- Links an operator panel to the corner post of a packing cell, and leads its cables across.
- Datum: face of the steel pad on the post, 60 mm wide and 170 mm high, with two M8 threads 100 mm apart, one above the other. Midway between them is the cable opening.
- The panel's side is 40 mm from the pad and parallel to it. It is 80 mm deep, and has two M8 screws and a cable opening on the same centres.
- A rubber grommet in the panel's side stands out 2 mm toward the post, 24.4 mm across.
- Load: 15 kg with its centre 250 mm from the pad, and a 200 N push at the panel's far edge, 464 mm out.
- Hosed down, IP65; no water may reach the cables.
- 40 a year.

A solid block is the simplest sealed cable duct: two flat faces to seal, and no weld. I saw it from 50 x 150 mm aluminium flat bar, 40 mm long. In stainless it would weigh 2.2 kg and drill slowly; in 6061 it weighs about 0.74 kg.

The push on the panel's far edge makes 200 x 0.464 = 93 N m about the pad. The block is 50 mm wide, so the screws work at 25 mm from its edge and share 3.7 kN, which two M8 screws bear easily. The width stays within the 60 mm pad.

Two 9 mm holes let the screws pass right through. The middle hole is 25 mm, which just clears the grommet. The block is coated, because it touches stainless in the wet, and both faces are bedded in silicone.

The model, in CadQuery:

```python
"""Panel arm. z = 0 lies on the post's pad, z points to the panel, and y is up. Both end faces are bedded in silicone sealant."""

import cadquery as cq

PANEL_ARM_L = 40
PANEL_ARM_W = 50
PANEL_ARM_H = 150
PANEL_ARM_BOLTS = 100
CLEAR = {3: 3.4, 4: 4.5, 5: 5.5, 6: 6.6, 8: 9, 10: 11, 12: 13.5}  # ISO 273 medium
BARB_ROOM = 25

result = (
    cq.Workplane("XY")
    .box(PANEL_ARM_W, PANEL_ARM_H, PANEL_ARM_L, centered=(True, True, False))
    .faces(">Z")
    .workplane(origin=(0, 0, PANEL_ARM_L))
    .pushPoints([(0, -PANEL_ARM_BOLTS / 2), (0, PANEL_ARM_BOLTS / 2)])
    .hole(CLEAR[8])
    .faces(">Z")
    .workplane(origin=(0, 0, PANEL_ARM_L))
    .hole(BARB_ROOM)
)
```
